A slim sheet-metal channel, 40 mm wide and 734 mm high, stands upright 3 mm above a machine's deck and guides a drag chain. It needs something at its base to hold it plumb.

The datum is the point on the deck below the middle of the channel's flat back. The back has four 4.5 mm holes at 10 mm to either side, 12 and 52 mm above the deck, in 1.5 mm sheet. The deck is 12 mm thick and has two M6 threads, 20 mm behind the back and 11 mm to either side. The chain may pull the channel forward with 5 N at its top. It is indoors and dry, and 100 are needed each year.

The pull gives 5 N x 0.74 m = 3.7 N m at the deck. The foot would tip over its front edge, 20 mm from the bolts, so the two M6 share about 185 N, which is little for them. Squareness matters more than strength, because the channel is twelve times as high as its foot.

I choose a solid block of aluminium flat bar, 30 x 40 mm and 60 mm high. It is sawn a little long, milled on its underside to the 60 mm, and drilled in a jig. A saw cut may well be 0.2 mm out of square over the 30 mm depth, which would lean the channel's top by 0.2 x 737 / 30 = 4.9 mm. So the underside is milled square to the front face within 0.05 mm, which leaves 1.2 mm. A bent angle would need a gusset to be as stiff, and its bend would set the channel's lean.

Two 6.6 mm holes run down the full height for M6 x 70 bolts, which leaves 10 mm of thread in the deck. Four M4 threads in the front face take the channel. They are 9.5 mm deep and must stay short, since the bolt holes pass almost directly behind them.

The model, in CadQuery:

```python
"""Guide foot."""

import cadquery as cq

CHAIN_Y = 395
CHAIN_GUIDE_X = -215
GUIDE_FOOT, GUIDE_FOOT_SCREWS = (30, 40, 60), (20, 40)
GUIDE_FOOT_BOLTS = [(CHAIN_GUIDE_X - 20, CHAIN_Y + y) for y in (-11, 11)]
PITCH = {2.5: 0.45, 3: 0.5, 4: 0.7, 5: 0.8, 6: 1, 8: 1.25, 10: 1.5}
CLEAR = {2.5: 2.9, 3: 3.4, 4: 4.5, 5: 5.5, 6: 6.6, 8: 9, 10: 11}


def blind(places, d, depth):
    """A blind hole: d to the depth, then the drill's own diameter and its point."""
    drill, beyond = d - PITCH[d], 3 * PITCH[d]
    tool = (
        cq.Workplane("XZ")
        .polyline([(0, 0), (0, -depth - beyond - 0.3 * drill), (drill / 2, -depth - beyond), (drill / 2, -depth), (d / 2, -depth), (d / 2, 0)])
        .close()
        .revolve(360, (0, 0, 0), (0, 1, 0))
        .val()
    )
    return places.eachpoint(lambda loc: tool.moved(loc), useLocalCoordinates=True)


thick, wide, high = GUIDE_FOOT

GUIDE_FOOT_HOLES = cq.Workplane("YZ", origin=(0, 0, high / 2 + 2)).rarray(*GUIDE_FOOT_SCREWS, 2, 2)

foot = (
    cq.Workplane("XY")
    .box(thick, wide, high, centered=(False, True, False))
    .translate((-thick, 0, 0))
    .faces(">Z")
    .workplane(origin=(0, 0, high))
    .pushPoints([(x - CHAIN_GUIDE_X, y - CHAIN_Y) for x, y in GUIDE_FOOT_BOLTS])
    .hole(CLEAR[6])
    .cut(blind(GUIDE_FOOT_HOLES, 4, 9.5))
)

result = foot
```
